Stub axle for one wheel of a sewer crawler. Datum: the housing wall's outer face, outward positive.

Inside, a 10 mm wide gear drives it, from −22 to −12, with a 17 mm bore and two opposite 5 mm keyways. A motor's side lies at −26. Two 20 × 32 × 7 bearings carry it, at −9.4 to −2.4 and at 17 to 24; their outer rings can't move apart. O-rings and a lip seal for a 20 mm shaft rub between 26 and 43, in gritty sewage. The wheel's hub has a 20 mm bore from 45 to 73.5 with a 6 mm keyway. The wheel disc closes the hub at 74 and is drawn on by a central M8 screw.

One wheel may have to take the whole drive's peak, 36 N m. On a steep wall the wheel also brings 205 N upward at 116, and 530 N inward, 63 mm below the axis. We need 100 a year.

Sewage reaches the outer half, so the axle is stainless 316, turned in two chuckings and ground at the bearings. Grit under the seals would groove it, so the track from 24.5 outward carries 0.025 mm of hard chrome, up to 20 mm.

A 23.5 mm collar from −2.4 to 17 stands between the inner rings, and the trapped bearings then locate the axle both ways. Where the wheel's keyway begins, the wall's push bends it with (530 × 63 − 205 × 68) / 640 = 30 MPa.

The gear's seat is 17 mm, and the gear stops against the step to 20. Two keys share the peak: 36 N m at 6.8 mm radius is 2.6 kN each, over 10 × 2.6 mm, about 100 MPa; one key would double that. An E-clip groove holds the gear, and the shaft ends at −25.4, just short of the motor.

The wheel's keyway is 22 long, from 48 to 70. The end face lies at 74, so the M8 screw pulls the wheel disc hard against the axle.

The model, in FreeCAD:

```python
"""Axle. The seals' track is hard-chromed up to size; z = 0 is the wall's face"""

from math import radians, tan

import FreeCAD as App
import Part
from FreeCAD import Vector

ORIGIN = Vector(0, 0, 0)
UP = Vector(0, 0, 1)
SIDES = (-1, 1)
G18, G12 = 9.73, 20.95  # pipe threads G1/8 and G1/2, ISO 228
PITCH = {3: 0.5, 4: 0.7, 5: 0.8, 6: 1, 8: 1.25, 10: 1.5, 12: 1, 16: 1.5, 25: 1.5, 30: 1.5, G18: 0.907, G12: 1.814}
DRILL_POINT = 140
SLIP = 0.04
K5 = 0.01
CHROME = 0.025
KEYWAY = {4: (2.5, 1.8), 5: (3, 2.3), 6: (3.5, 2.8)}  # DIN 6885: depth in the shaft and in the hub
E_CLIP = {6: (12, 0.7), 9: (18.5, 1.1), 12: (23, 1.3)}  # DIN 6799 by groove: outside, thickness
CLIP_PLAY = {"axle": 0.15, "idler": 0.3, "arm": 0.6}  # between a clip and what it holds on
WHEEL_X = 124
SPIGOT_L = 4
TAIL_X = 46
GEAR_W = 10
GEAR_X = 24
GEAR_BORE = 17
AXLE_D = 20
AXLE_BEARING = (20, 32, 7, 23.8)
BEARINGS_AT = (-9.4, 17)
AXLE_START, AXLE_END = -25.4, WHEEL_X - SPIGOT_L - TAIL_X
WHEEL_KEY_AT = 59
WHEEL_KEY_L = 22


def section(*corners):
    """Half of a turned piece through the corners (diameter, z); a third number chamfers that corner."""
    points = []
    for before, corner, after in zip(corners[-1:] + corners, corners, corners[1:] + corners[:1]):
        here = Vector(corner[0] / 2, 0, corner[1])
        if len(corner) == 2:
            points.append(here)
        else:
            points += [here + (Vector(other[0] / 2, 0, other[1]) - here).normalize() * corner[2] for other in (before, after)]
    return Part.Face(Part.makePolygon(points + points[:1]))


def tap_drill(d):
    return round(d - PITCH[d], 1)


def drilled(d, depth, *mouth):
    """A blind hole that ends in the drill's point."""
    point = d / 2 / tan(radians(DRILL_POINT / 2))
    return section((0, 0), *mouth, (d, -depth), (0, -depth - point)).revolve(ORIGIN, UP, 360)


def tapped(d, depth):
    """A blind thread, drilled two pitches deeper."""
    core = tap_drill(d)
    return drilled(core, depth + 2 * PITCH[d], (d, 0), (d, -depth), (core, -depth))


def groove(d, root, z, width):
    """The corners of a groove in a section."""
    return (d, z), (root, z), (root, z + width), (d, z + width)


def shaft_keyway(d, width, start, end, side=1):
    """A keyway with round ends, on the +X or -X side of a shaft along Z."""
    floor = side * (d / 2 - KEYWAY[width][0])
    r = width / 2
    a, b = Vector(floor, -r, start + r), Vector(floor, -r, end - r)
    c, e = Vector(floor, r, end - r), Vector(floor, r, start + r)
    slot = Part.Wire([
        Part.LineSegment(a, b).toShape(),
        Part.Arc(b, Vector(floor, 0, end), c).toShape(),
        Part.LineSegment(c, e).toShape(),
        Part.Arc(e, Vector(floor, 0, start), a).toShape(),
    ])
    return Part.Face(slot).extrude(Vector(side * d, 0, 0))


GEAR_AT = GEAR_X - TAIL_X  # the wheel gear's inner face, from the wall's face
GEAR_KEYWAY = AXLE_START - 5, GEAR_AT + GEAR_W + 5 / 2
AXLE_JOURNAL, AXLE_TRACK = AXLE_D + K5, AXLE_D - 2 * CHROME

seat, collar, track = GEAR_BORE - SLIP, BEARINGS_AT[0] + AXLE_BEARING[2], BEARINGS_AT[1] + AXLE_BEARING[2]
clip = E_CLIP[12][1] + 0.05
axle = section((0, AXLE_START), (seat, AXLE_START, 0.5), *groove(seat, 12, GEAR_AT - CLIP_PLAY["axle"] - clip, clip), (seat, GEAR_AT + GEAR_W), (AXLE_JOURNAL, GEAR_AT + GEAR_W, 0.5),
               (AXLE_JOURNAL, collar), (23.5, collar), (23.5, BEARINGS_AT[1]), (AXLE_JOURNAL, BEARINGS_AT[1]), (AXLE_JOURNAL, track), (AXLE_TRACK, track + 0.5),
               (AXLE_TRACK, AXLE_END, 1), (0, AXLE_END)).revolve(ORIGIN, UP, 360)
for side in SIDES:
    axle = axle.cut(shaft_keyway(GEAR_BORE, 5, *GEAR_KEYWAY, side))
axle = axle.cut(shaft_keyway(AXLE_D, 6, WHEEL_KEY_AT - WHEEL_KEY_L / 2, WHEEL_KEY_AT + WHEEL_KEY_L / 2))
axle = axle.cut(tapped(8, 16).translated(Vector(0, 0, AXLE_END)))

result = axle.removeSplitter()
Part.show(result)
```
